We need the visible shell of a toy robot's foot, one design for left and right. The datum is the floor point under the ankle.

The sole plate's top is 4.1 high. On it stand two hollow posts, 15 to either side and 26 ahead, with tops at 14. Two upright walls on the sole, with outer faces at ±9.1, carry the ankle axis at 22 high and rise to 27.5. The leg straddles the foot with a drum 22 across on each side of that axis, and rocks ±8.6° while the foot stays level. A levelling link comes down from the body, inside the leg, to a pin 16.5 ahead of the ankle, 22 high. The heel wheel, 11 across and 9.2 wide, turns 14.5 behind the ankle at 5.35. A coloured trim 1 thick will be cemented over the instep.

The other foot's centre line is 59 away. Expect kicks and a 30 N sideways push. 200,000 a year.

One symmetrical shell serves both feet, so one tool does. It is moulded in ABS and drawn straight up.

The leg decides the shape. On each side a scoop is cut in as far as the sole's walls. Its floor lies at 10.3, 0.7 below the drum, and it widens upward, so the leg can rock. The mould's outer half forms both scoops without slides. The top is open at 38.5 for the link, and a pocket at the heel clears the wheel.

The basic shell is 1.3 thick. Toe cap and heel rim stand 1.1 higher, which stiffens the edge that gets kicked and leaves a recess just deep enough for the trim. Two steps are cut across the toe; in the corner of the upper one only some 0.8 of wall is left.

Two posts, 4.8 across, come down from the roof to 14 and meet those of the sole. Tapping screws from below hold the shell, and nothing shows from above. At about 49 wide, the feet pass each other with some 10 mm between them.

The part in CadQuery (millimetres):

```python
"""Foot upper."""

import math
import cadquery as cq

LEFT, RIGHT = 1, -1
PILOT_D = 1.85
BOSS_D = 4.8
FOOT = [(2, -56, 21, 23.5, 3.3), (10, -55.2, 20.3, 23.2, 3.3), (16, -53.2, 18.7, 22.5, 3.3), (22, -49.6, 15.8, 20.8, 3.3), (26.3, -46, 12.8, 18.5, 3),
        (29.8, -41.5, 9.3, 15.3, 2.6), (31.4, -34.5, 6.8, 13.2, 2.4), (33.8, -30, 4, 12, 2.4), (40, -25.8, -2, 9.8, 2.5)]
CAP_T, SOLE_Z, FOOT_TOP = 1.1, (2.6, 4.1), 38.5
INSTEP_EDGE = [(-47, 36), (-41.5, 25.5), (-34, 19), (-27, 19), (-21, 10)]
ANKLE_SCOOP = [(-14.5, 45), (-12, 10.3), (12, 10.3), (14.5, 45)]
TOE_STRIPES = [(18.3, -51.9), (23.9, -47.7)]  # z of the floor, y of the back
SOLE_SCREWS, SOLE_BOSS_Z = [(15, -26), (-15, -26)], 14
WHEEL_W = 9.2
HEEL_D, HEEL_AXLE = 11, (14.5, 5.35)  # small and far back, so that the robot tips backward only past 9 degrees


def rod(at, d, start, end, draft=0.5):
    """A round pin or hole, d across at start, that narrows by the draft on its way up."""
    length = end - start
    top = d / 2 - length * math.tan(math.radians(draft))
    return cq.Workplane(obj=cq.Solid.makeCone(d / 2, top, length, cq.Vector(*at, start), cq.Vector(0, 0, 1)))


def evenly(rows, count):
    """Rows at even steps, on curves that pass through the given ones and never overshoot them."""
    steps = [math.hypot(b[0] - a[0], max(abs(b[1] - a[1]), abs(b[2] - a[2]))) for a, b in zip(rows, rows[1:])]
    rates = [[(v - u) / h for u, v in zip(a, b)] for a, b, h in zip(rows, rows[1:], steps)]
    slopes = [rates[0], *([2 * p * q / (p + q) if p * q > 0 else 0 for p, q in zip(a, b)] for a, b in zip(rates, rates[1:])), rates[-1]]
    out = []
    for i in range(count):
        s, k = i * sum(steps) / (count - 1), 0
        while k < len(steps) - 1 and s > steps[k]:
            s, k = s - steps[k], k + 1
        t, h = s / steps[k], steps[k]
        out.append([(1 + 2 * t) * (1 - t) ** 2 * a + t * (1 - t) ** 2 * h * p + t * t * (3 - 2 * t) * b + t * t * (t - 1) * h * q for a, b, p, q in zip(rows[k], rows[k + 1], slopes[k], slopes[k + 1])])
    return out


def arch(z, y0, y1, high, n):
    """Half a superellipse at height z, from y1 to y0, that rises along x. n: 2 an ellipse, 6 nearly square."""
    half = (y1 - y0) / 2
    turns = [k * math.pi / 200 for k in range(201)]
    rise = [math.sin(t) ** (2 / n) if 0 < k < 200 else 0 for k, t in enumerate(turns)]
    fine = [cq.Vector(high * r, y0 + half + half * math.copysign(abs(math.cos(t)) ** (2 / n), math.cos(t)), z) for t, r in zip(turns, rise)]
    run = [0]
    for a, b in zip(fine, fine[1:]):
        run.append(run[-1] + (b - a).Length)
    points = [fine[0]]
    for k in range(1, 12):
        s = run[-1] * k / 12
        i = sum(r <= s for r in run) - 1
        points.append(fine[i] + (fine[i + 1] - fine[i]) * ((s - run[i]) / (run[i + 1] - run[i])))
    points.append(fine[-1])
    ways = [cq.Vector(way * high, 0, 0).normalized() * (run[-1] / 12) for way in (1, -1)]
    return cq.Edge.makeSpline(points, tangents=ways, parameters=list(range(13)), scale=False)


def sections(rows, grow, count):
    """Even rows (z, u0, u1, height, fullness), moved outward square to the surface."""
    rows, out = evenly(rows, count), []
    for k, (z, u0, u1, high, n) in enumerate(rows):
        a, b = rows[max(k - 1, 0)], rows[min(k + 1, count - 1)]
        slopes = [way * (b[i] - a[i]) / (b[0] - a[0]) for i, way in ((1, -1), (2, 1), (3, 1))]
        mean = (slopes[0] + slopes[1]) / 2
        shift = -grow * mean / math.hypot(1, mean)
        more = [grow * math.hypot(1, m) + m * shift for m in slopes]
        out.append((z + shift, u0 - more[0], u1 + more[1], high + more[2], n))
    return out


def screw_post(at, parting):
    """The tube that takes a tapping screw. It runs up to the shell's inner face."""
    pilot = rod(at, PILOT_D + 0.05, parting - 2, parting + 41)
    return rod(at, BOSS_D, parting, parting + 40, -0.5).cut(pilot)


def foot_outline(z, y0, y1, half, n):
    return cq.Wire.assembleEdges([arch(z, y0, y1, side * half, n) for side in (LEFT, RIGHT)])


def foot_skin(grow=0):
    return cq.Workplane(obj=cq.Solid.makeLoft([foot_outline(*row) for row in sections(FOOT, grow, 18)]))


def ankle_scoop():
    """Room for the left ankle drum."""
    lean = (46 - 8) * math.tan(math.radians(0.5))
    room = cq.Workplane("XZ").polyline([(7.8, 8), (40, 8), (40, 46), (7.8 - lean, 46)]).close().extrude(20, both=True)
    return (
        cq.Workplane("YZ", origin=(6, 0, 0))
        .polyline(ANKLE_SCOOP).close().extrude(24)
        .edges("|X and <Z").fillet(10.5)
        .intersect(room)
    )


def below_instep():
    """From the side: the toe cap and the rim round the heel."""
    outline = [(-65, 36), *INSTEP_EDGE, (9, 10), (12.5, 19.3), (25, 19.3), (25, -1), (-65, -1)]
    return cq.Workplane("YZ").polyline(outline).close().extrude(30, both=True)


def heel_pocket():
    """Room for the heel wheel."""
    length = HEEL_D / 2 + 0.6
    return (
        cq.Workplane("XY", origin=(0, HEEL_AXLE[0] + length / 2, SOLE_Z[0]))
        .rect(WHEEL_W + 1.8, length)
        .extrude(HEEL_D - SOLE_Z[0], taper=4)
    )


def stripe_outline(y, grow=0):
    """The outline of a toe stripe, moved outward all round."""
    lean = math.atan2(1.5, 5.5)
    x0, x1 = 6.5 - grow * math.tan(lean / 2), 12 + grow
    front, middle = y - 5 - grow, y + 0.2 + grow
    back = y + 1.7 + grow * (math.tan(lean) + 1 / math.cos(lean))
    return (
        cq.Sketch()
        .polygon([(-x1, front), (x1, front), (x1, back), (x0, middle), (-x0, middle), (-x1, back), (-x1, front)])
        .vertices(">>Y[-2]").fillet(15 - grow)
        .reset()
        .vertices(">Y").fillet(1 + grow)
        .reset()
    )


def toe_stripe(z, y):
    top = stripe_outline(y, 5 * math.tan(math.radians(3))).moved(cq.Location(cq.Vector(0, 0, 5)))
    return cq.Workplane("XY", origin=(0, 0, z)).placeSketch(stripe_outline(y), top).loft(ruled=True)


inside = foot_skin(-1.3)
for at in SOLE_SCREWS:
    inside = inside.cut(screw_post(at, SOLE_BOSS_Z))

foot = foot_skin(CAP_T).intersect(below_instep()).union(foot_skin())
for z, y in TOE_STRIPES:
    foot = foot.cut(toe_stripe(z, y))
foot = foot.intersect(cq.Workplane("XY", origin=(0, -17.5, SOLE_Z[1])).rect(60, 85).extrude(FOOT_TOP - SOLE_Z[1]))
foot = foot.cut(inside).cut(heel_pocket())
scoop = ankle_scoop()
foot = foot.cut(scoop).cut(scoop.mirror("YZ"))

result = foot
```
